A small flight camera hangs between two aluminium frames; this piece joins it to the left one. Datum is the tilt axis, y forward, z up.

- Camera flank 10 mm from the aircraft's centre plane, with M2 threads 4.5 mm deep on the axis and 5.5 mm below it.
- Frame from 10.2 to 16.2 mm off the centre plane. Its opening has corners (−15, −15), (0, −15), (8.3, −9), (8.3, 0), (4.5, 8.3) and (−15, 8.3). At the inner face a ledge 1.05 mm thick stands 1.2 mm into the opening all round.
- The camera tilts from level to 30° up, set by hand and held by its screws; the range ends at stops.
- The piece stays in the frame when the camera is out, and has no play when it is in.
- The camera weighs 8 g. Outdoor use.
- 500 a year; the maker's printers feed rigid plastics only.

Rigid filament cannot be squeezed into the opening, so the piece is pressed in from outside. I print it in PETG, flat on its outer face.

It has two steps. A boss passes the ledge with 0.2 mm of play and touches the camera; its edge has a 0.4 mm lead-in. A wider flange, 1.8 mm thick, lands on the ledge. The boss is 1.2 mm high, 0.05 mm less than the distance from camera to ledge top, so the camera screws draw the flange down tight. Six crush ribs on the flange's edge, tapered toward the ledge, keep it in the frame without a camera.

Total thickness is 3 mm, which leaves a 6 mm screw 3 mm of thread in the camera. One 2.2 mm hole is the pivot. An arc slot of 5.5 mm radius spans 30°, and its ends are the stops.

A further hole, a three-cornered window and a shallow groove complete the plate.

The model, in build123d:

```python
"""Left camera mount. The origin lies on the aircraft's centre plane, 78.5 mm behind the tilt axis and 25.3 mm below it; x to the right, y forward, z up."""

import math
from build123d import *

M2_CLEAR = 2.2
GRIP = 0.05
RIB_R = 0.6
CAMERA_W = 20
CAMERA_PLAY = 0.2
CAGE_REAR, CAGE_FRONT, CAGE_SILL, CAGE_CEILING = 63.5, 86.8, 10.3, 33.6  # of the opening
CAGE_OPENING = [(CAGE_REAR, CAGE_SILL, 2.3), (78.5, CAGE_SILL, 3), (CAGE_FRONT, 16.3, 3), (CAGE_FRONT, 25.3, 8), (83, CAGE_CEILING, 3), (CAGE_REAR, CAGE_CEILING, 2.3)]
LEDGE_W, LEDGE_T, LEDGE_R = 1.2, 1 + GRIP, 2.3  # round the opening at the inner face: the camera screws draw the mount down on it
MOUNT_T = 3
MOUNT_PLAY, MOUNT_R, MOUNT_LEAD_IN = 0.2, 3.4, 0.4
MOUNT_RIBS = [(68.7, CAGE_SILL, 90), (76, CAGE_SILL, 90), (CAGE_FRONT, 20.5, 180), (78, CAGE_CEILING, 270), (67, CAGE_CEILING, 270), (CAGE_REAR, 20.5, 0)]  # y, z, way inward
PIVOT, TILT_ARM = (78.5, 25.3), 5.5  # a second screw runs in an arc under the pivot
TILT_RANGE = 30
MOUNT_HOLE = (75, 21.8)
MOUNT_WINDOW = [(67.2, 17.3, 0.5), (74.2, 17.3, 0.5), (67.2, 25, 0.5)]
MOUNT_GROOVE, GROOVE_W, GROOVE_DEPTH = [(67.5, 15), (76, 15), (82, 16.6), (84.5, 20), (84.5, 25.5)], 0.8, 0.4
TOP = (Align.CENTER, Align.CENTER, Align.MAX)


def outline(corners):
    """A polygon whose corners (x, y, radius) are rounded."""
    points = [c[:2] for c in corners]
    if sum(a[0] * b[1] - a[1] * b[0] for a, b in zip(points, points[1:] + points[:1])) < 0:
        points.reverse()
    with BuildSketch() as shape:
        Polygon(*points, align=None)
        for x, y, *radius in corners:
            if any(radius):
                fillet(shape.vertices().sort_by_distance((x, y, 0))[0], *radius)
    return shape.sketch


def along(start, angle, distance, aside=0):
    c, s = math.cos(math.radians(angle)), math.sin(math.radians(angle))
    return (start[0] + distance * c - aside * s, start[1] + distance * s + aside * c)


def cage_window(margin=LEDGE_W, radius=LEDGE_R):
    """The cage's opening less a margin: by default, what the ledge leaves open."""
    with BuildSketch() as window:
        add(outline([corner[:2] for corner in CAGE_OPENING]))
        offset(amount=-margin, kind=Kind.INTERSECTION)
        fillet(window.vertices(), radius)
    return window.sketch


def make_right_camera_mount():
    """Pressed into the cage from outside on six ribs; its boss reaches through to the camera, whose screws clamp the flange on the ledge."""
    inside = Plane.YZ.offset(CAMERA_W / 2)
    seat = CAMERA_PLAY + LEDGE_T - GRIP
    with BuildPart() as mount:
        with BuildSketch(inside):
            add(cage_window(LEDGE_W + MOUNT_PLAY, MOUNT_R))
        extrude(amount=seat)
        chamfer(mount.faces().sort_by(Axis.X)[0].edges(), MOUNT_LEAD_IN)
        with BuildSketch(inside.offset(seat)):
            add(cage_window(MOUNT_PLAY, MOUNT_R))
        extrude(amount=MOUNT_T - seat)
        # Crush ribs, tapered toward the ledge
        with Locations(*[inside.offset(MOUNT_T) * Pos(*along((y, z), way, RIB_R - GRIP)) for y, z, way in MOUNT_RIBS]):
            Cylinder(RIB_R, (MOUNT_T - seat) / 2, align=TOP)
            with Locations((0, 0, (seat - MOUNT_T) / 2)):
                Cone(RIB_R / 2, RIB_R, (MOUNT_T - seat) / 2, align=TOP)
        with BuildLine(mode=Mode.PRIVATE) as swing:
            CenterArc(PIVOT, TILT_ARM, -90, TILT_RANGE)
        with BuildSketch(inside):
            add(outline(MOUNT_WINDOW))
            with Locations(PIVOT, MOUNT_HOLE):
                Circle(M2_CLEAR / 2)
            SlotArc(swing.edge(), M2_CLEAR)
        extrude(amount=MOUNT_T, mode=Mode.SUBTRACT)
        with BuildSketch(inside.offset(MOUNT_T)):
            for start, end in zip(MOUNT_GROOVE, MOUNT_GROOVE[1:]):
                SlotCenterPoint((Vector(start) + Vector(end)) / 2, end, GROOVE_W)
        extrude(amount=-GROOVE_DEPTH, mode=Mode.SUBTRACT)
    return mount.part


with BuildPart() as mount:
    add(mirror(make_right_camera_mount(), Plane.YZ, mode=Mode.PRIVATE))

result = mount.part
```
